A module lock has a sprung bolt that slides in an aluminium block, and this cover closes the block's rear end: it holds the spring in, guides the bolt's tail and stops the bolt when it is pulled. From the bolt's axis, the block's rear face is 20 mm wide and reaches 20 mm up and 38 mm down, with a spring bore of 14 mm; the tail is 7.95 mm in diameter, slides and turns, and the shoulder that must stop is 9.9 mm. The handle's front face rests 5 mm behind the block, the spring pushes with about 20 N, a hand may pull with 200 N, the lock works outdoors, and 120 covers are needed a year.

With the handle only 5 mm behind the block, the cover has to be thin and smooth. It is 4 mm 6061-T6 plate, cut, countersunk and anodised, which leaves 1 mm to the handle.

The centre hole is 8.6 mm. The tail passes with 0.65 mm of play, and the 9.9 mm shoulder can't follow. A 200 N pull on that ring presses with about 11 MPa.

Two M4 countersunk screws hold the cover, 11 and 21 mm below the axis. At 11 mm the nearer thread keeps 2 mm of block between itself and the spring bore. The heads lie flush, so the handle passes over them.

Both screws sit on one side, so a hard pull bends the plate at the nearer one: 200 N x 11 mm on the 11 mm of width left beside the countersink gives about 75 MPa, which the alloy bears.

The outline follows the block's width and top, and ends 7 mm below the lower screw.

CAD program (FreeCAD, mm):

```python
"""Lock cap."""

import FreeCAD as App
import Part
from FreeCAD import Vector

WALL = 4
RAIL_W = 20
LOCK_H = 58
BOLT_Z = 38
BOLT_TAIL = 8
CAP_SCREWS = (-11, -21)
CLEAR = {3: 3.4, 4: 4.5, 5: 5.5, 6: 6.6, 8: 9, 10: 11, 12: 13.5}
SINK = 2.24  # head of ISO 10642 over its thread


def holes(piece, plane, places, d, depth, sink=0):
    """Holes from the plane down into the piece; sink is the diameter of a 90 degree countersink."""
    for x, y in places:
        piece = piece.cut(Part.makeCylinder(d / 2, depth, Vector(x, y, plane - depth)))
        if sink:
            h = (sink - d) / 2
            piece = piece.cut(Part.makeCone(d / 2, sink / 2, h, Vector(x, y, plane - h)))
    return piece


low, top = CAP_SCREWS[-1] - 7, LOCK_H - BOLT_Z
cap = Part.makeBox(RAIL_W, top - low, WALL, Vector(-RAIL_W / 2, low, 0))
cap = cap.makeFillet(2, [e for e in cap.Edges if abs(e.Length - WALL) < 1e-6])
cap = holes(cap, WALL, [(0, 0)], BOLT_TAIL + 0.6, WALL)
cap = holes(cap, WALL, [(0, z) for z in CAP_SCREWS], CLEAR[4], WALL, 4 * SINK)

result = cap
Part.show(result)
```
